Two air pumps, a filter, a dump valve and a hose coupling meet in one block inside a hip bag. Datum: the middle of its bottom face, with x along it and z up.

- Pumps on one long side at x = ±24. Each has 11 mm ports at z = 11 and 32, sealed by O-rings, and two M3 screws 36 mm apart at z = 21.5.
- Filter: M18×1.5 on the −x end, joined to the lower ports.
- Hose coupling: M24×1.5 on the other long side at x = −20, z = 32, joined to the upper ports.
- Dump valve: M24×1.5 from above at x = 24. Its 19 mm nose ends 28.5 mm below the port face, with side windows at 15 mm and an O-ring at 26 mm. It links the upper and lower ports.
- Two M3 screws from below, at (−23, −11.5) and (38, −9), with y toward the pumps.
- 90 kPa in use, 150 kPa proof. Flow of 1.7 L/s with little loss.
- Room 100 × 35 × 55 mm. 20 a year.

Fine threads, flat sealing faces and a reamed bore at 20 a year mean machining from solid. ABS cuts cleanly, is light and is strong enough for 150 kPa. The block is 90 × 30 × 47 mm.

Two 16 mm galleries run in from one end at the heights of the pump ports, with a 5 mm web between them. At 1.7 L/s the air moves at 8.5 m/s. Both galleries open to M18 ports: the lower takes the filter, the upper a plug.

The valve settles the height. Its windows lie 15 mm below the port face, so 32 + 15 = 47 mm puts them level with the upper gallery. There a 22.5 mm ring chamber lets air in however the valve is turned. Below it a 19 mm reamed bore with a lead-in takes the O-ring, and the nose opens into the lower gallery.

The model, in build123d:

```python
"""Manifold. Two galleries put the pumps side by side between the air filter and the hose coupling. The dump valve's stepped cavity joins them: a ring chamber in the upper one,
and under it a reamed bore with a lead-in, which is all that the valve's O-ring touches."""

from collections import namedtuple
from build123d import *

Port = namedtuple("Port", "d pitch core over_flats")
M18 = Port(18, 1.5, 16.5, 22)
M24 = Port(24, 1.5, 22.5, 27)
THREAD_DEPTH = 7.5
PORT_DEPTH = 10
MANIFOLD_SIZE = (90, 30, 47)
SUCTION_Z = 11
PRESSURE_Z = 32
GALLERY_D = 16
OUTLET_X = -20
PUMP_PITCH = 48
PUMP_PORT = 11
PUMP_SCREW_PITCH = 36
PUMP_Z, GALLERY = (SUCTION_Z + PRESSURE_Z) / 2, (MANIFOLD_SIZE[0] + PUMP_PITCH) / 2
SEAL_BORE = 19
SEAL_CORE = 18.5
SEAL_LEAD = 20
LEAD_ANGLE = 60
SEAL_DEPTH = 33
CORE_DEPTH = 44.5
MANIFOLD_SCREWS, M3_DEPTH = [(-23, -11.5), (38, -9)], 7.5
X = Vector(1, 0, 0)
Y = Vector(0, 1, 0)
BASED, FLIP = (Align.CENTER, Align.CENTER, Align.MIN), Rot(180, 0, 0)
INLET_PORT, PLUG_PORT = (Plane((-MANIFOLD_SIZE[0] / 2, 0, z), x_dir=-Y, z_dir=-X).location for z in (SUCTION_Z, PRESSURE_Z))
OUTLET_PORT = Plane((OUTLET_X, -MANIFOLD_SIZE[1] / 2, PRESSURE_Z), x_dir=X, z_dir=-Y).location
VALVE_PORT = Pos(PUMP_PITCH / 2, 0, MANIFOLD_SIZE[2])
PUMP_XS = -PUMP_PITCH / 2, PUMP_PITCH / 2
PUMP_PORTS = [(x, z) for x in PUMP_XS for z in (SUCTION_Z, PRESSURE_Z)]
PUMP_SCREWS = [(x + side * PUMP_SCREW_PITCH / 2, PUMP_Z) for x in PUMP_XS for side in (-1, 1)]


def on_pump_face(x, z, lift=0):
    return Plane((x, MANIFOLD_SIZE[1] / 2 + lift, z), x_dir=X, z_dir=Y).location


RING_DEPTH = MANIFOLD_SIZE[2] - PRESSURE_Z + GALLERY_D / 2 + 0.5

length, width, height = MANIFOLD_SIZE
with BuildPart() as part:
    Box(length, width, height, align=BASED)
    for port, places in ((M18, (INLET_PORT, PLUG_PORT)), (M24, (OUTLET_PORT, VALVE_PORT))):
        with Locations(*places):
            CounterBoreHole(port.core / 2, port.d / 2, THREAD_DEPTH, PORT_DEPTH)
    with Locations(INLET_PORT, PLUG_PORT):
        Hole(GALLERY_D / 2, GALLERY)
    with Locations(VALVE_PORT):
        CounterBoreHole(SEAL_CORE / 2, M24.core / 2, RING_DEPTH, CORE_DEPTH)
    with Locations(VALVE_PORT * Pos(0, 0, -RING_DEPTH)):
        CounterSinkHole(SEAL_BORE / 2, SEAL_LEAD / 2, SEAL_DEPTH - RING_DEPTH, LEAD_ANGLE)
    with Locations(*(on_pump_face(*p) for p in PUMP_PORTS)):
        Hole(PUMP_PORT / 2, width / 2)
    with Locations(*(on_pump_face(*p) for p in PUMP_SCREWS), *(Pos(x, y) * FLIP for x, y in MANIFOLD_SCREWS)):
        CounterBoreHole(2.5 / 2, 3 / 2, M3_DEPTH, M3_DEPTH + 1)

result = part.part
```
